A storage cabinet's operator terminal is a slim steel column with a leaning screen, and this part is its closed right-hand wall. Take the foot of the front skin as datum, with depths toward the rear and heights from the floor. The column stands on a plate whose top is at 10 mm. The front skin, 2 mm thick, runs from there to 17 mm forward at a height of 945, leans back by 18° to 120 deep at 1,368, and turns down to 225 deep at 1,334. The rear skin rises at 130 deep to 900, then leans back to meet it. Base plate, front skin and three cross bars just inside the rear skin are welded to this wall. Outside it lies a 20 mm acrylic cheek, held by M5 screws from within at depths and heights of 65 and 150, 55 and 560, and 100 and 1,100. The terminal stands indoors at 5 to 40 °C. Forty a year.

The wall sets the column's profile, because the front skin is laid against it before welding. A laser cuts that profile from 2 mm DC01 as accurately as a jig would, so the part is flat and has no bends.

Its outline follows the skins' middle lines and stands 3 mm outside them. That leaves a 2 mm step beyond the skin's outer face, a ledge for the weld. The knee in front and the waist behind are rounded to 20 mm, and the two top corners to 6.

The cheek hangs on three screws, in 8 mm holes rather than the usual 5.5. Acrylic grows about 58 millionths per kelvin more than steel. Over the 950 mm between the outer screws, 20 K make 1.1 mm, and an M5 screw in an 8 mm hole can shift 1.5 mm each way. The button heads, 9.5 mm across, overlap a centred hole by only 0.75 mm all round, so a shift of 1.1 mm would leave a gap of 0.35 beside them. Each head therefore needs a large M5 washer under it, 15 mm across and 1.2 thick, which covers the hole even at the full 1.5 mm. A 12 mm screw then still reaches 8.8 mm into the acrylic.

CAD program (CadQuery, mm):

```python
"""Kiosk side. x runs toward the rear, with the foot of the front skin at x = -1205; y is the height above the floor; z = 0 is the wall's inner face."""

import math
import cadquery as cq

KIOSK_T = 2
KIOSK_BASE = (620, 380, 10)
KIOSK_FOOT_Y, KIOSK_KNEE, KIOSK_LEAN, KIOSK_FACE, KIOSK_LID = -1205, (-1222, 945), 18, 445, 110
KIOSK_BACK_Y = -1075
KIOSK_WAIST = 900
KIOSK_CHEEK_SCREWS, KIOSK_STOP, KIOSK_RESET = [(-1140, 150), (-1150, 560), (-1105, 1100)], (-1148, 760), (-1148, 670)
LEAN = cq.Vector(math.sin(math.radians(KIOSK_LEAN)), math.cos(math.radians(KIOSK_LEAN)))  # up the screen
INTO = cq.Vector(LEAN.y, -LEAN.x)  # into the screen
KIOSK_BROW = cq.Vector(KIOSK_KNEE) + LEAN * KIOSK_FACE
KIOSK_NAPE = KIOSK_BROW + INTO * KIOSK_LID


def kiosk_outline(proud, knee):
    """The kiosk's side, standing so far outside the skins' middle lines, with its corners rounded."""
    floor = KIOSK_BASE[2]
    corners = [
        cq.Vector(KIOSK_FOOT_Y - proud, floor),
        cq.Vector(KIOSK_KNEE[0] - proud, KIOSK_KNEE[1]),
        KIOSK_BROW + (LEAN - INTO) * proud,
        KIOSK_NAPE + (LEAN + INTO) * proud,
        cq.Vector(KIOSK_BACK_Y + proud, KIOSK_WAIST),
        cq.Vector(KIOSK_BACK_Y + proud, floor),
    ]
    side = cq.Workplane("XY").polyline(corners).close().extrude(KIOSK_T)
    side = side.edges("|Z").sort(lambda e: e.Center().y)[2:4].fillet(knee)
    return side.edges("|Z").sort(lambda e: e.Center().y)[-2:].fillet(2 * proud)


stop_button = False

side = kiosk_outline(3, 20).pushPoints(KIOSK_CHEEK_SCREWS).circle(4).cutBlind(KIOSK_T)
if stop_button:
    side = side.pushPoints([KIOSK_STOP, KIOSK_RESET]).circle(11.25).cutBlind(KIOSK_T)

result = side
```
